- Keeps wrist wires off the spinning bore of a robot's roll reducer.
- It is fixed to a steel ring that turns with the forearm. Datum: the floor of a recess in the ring's front, 68 mm wide and 10 mm deep, on which the tube's flange lies; distances to the rear.
- Ring: 28 mm bore, three M3 threads on a 38 mm circle. Heads of M4 screws, 7 mm wide, stand round it on a 57 mm circle.
- The spinning bore is 29 mm, from 23 to 91 mm behind the datum, at up to about 2,060 rpm. Small screw heads spin on to 94 mm.
- Thirteen thin wires and two 4.2 mm cables lie loose inside, and twist by 180° either way.
- They must glide without wear for years, with no grease.
- 800 a year.

Wires rub along this tube at every roll move, so it is acetal: smooth, insulating and easy to turn. A metal tube would need liners.

The outside is 27 mm, which leaves 1 mm all round in the spinning bore. A 2 mm wall then gives the wires 23 mm. The tube ends 97 mm behind the datum, 3 mm past the last spinning screw head.

A short pilot of 27.9 mm centres it in the ring. The flange is 46 mm across and 3 mm thick. That carries the three M3 screws and still passes 2 mm inside the M4 heads. The front mouth widens by 2 mm in radius through the flange, and the rear edge is bevelled, so no sharp corner meets the wires where they bend.

CAD program (FreeCAD, mm):

```python
"""Roll guard tube. z = 0 is the datum and z points forward, so the rear end lies at z = -97."""

import math
import FreeCAD as App
import Part
from FreeCAD import Vector

PLAY = 0.04  # off the pilot's radius, so 0.08 off its diameter
CLEAR = {3: 3.4, 4: 4.5, 5: 5.5, 6: 6.6, 8: 9, 10: 11, 14: 15.5}
RING_WEB_X = 160
ROLL_TUBE, ROLL_TUBE_PCD = (27, 23, 28, 46, 63), 38  # diameters of outside, bore, pilot and flange; the rear end, on the scale that has the datum at RING_WEB_X; the screws' circle


def polar(r, angle, x=0, y=0):
    return x + r * math.cos(math.radians(angle)), y + r * math.sin(math.radians(angle))


def ring(pcd, count, start=0):
    return [polar(pcd / 2, start + 360 * k / count) for k in range(count)]


def half_section(profile):
    """The face that a round piece is revolved from: (radius, z)."""
    points = [Vector(0, r, z) for r, z in profile]
    return Part.Face(Part.makePolygon(points + points[:1]))


ROLL_TUBE_SCREWS = ring(ROLL_TUBE_PCD, 3, 15)
GUARD_END, GUARD_FLANGE = ROLL_TUBE[4] - RING_WEB_X, 3
ROLL_GUARD = [(ROLL_TUBE[0] / 2 - 0.5, GUARD_END), (ROLL_TUBE[0] / 2, GUARD_END + 0.5), (ROLL_TUBE[0] / 2, -6.5), (ROLL_TUBE[2] / 2 - PLAY, -5.5), (ROLL_TUBE[2] / 2 - PLAY, 0), (ROLL_TUBE[3] / 2, 0), (ROLL_TUBE[3] / 2, GUARD_FLANGE),
              (ROLL_TUBE[1] / 2 + 2, GUARD_FLANGE), (ROLL_TUBE[1] / 2, 0), (ROLL_TUBE[1] / 2, GUARD_END + 2), (ROLL_TUBE[1] / 2 + 0.8, GUARD_END)]

tube = half_section(ROLL_GUARD).revolve(Vector(0, 0, 0), Vector(0, 0, 1), 360)

# flange screws
screws = [Part.makeCylinder(CLEAR[3] / 2, GUARD_FLANGE + 2, Vector(x, y, -1)) for x, y in ROLL_TUBE_SCREWS]

result = tube.cut(screws)
Part.show(result)
```
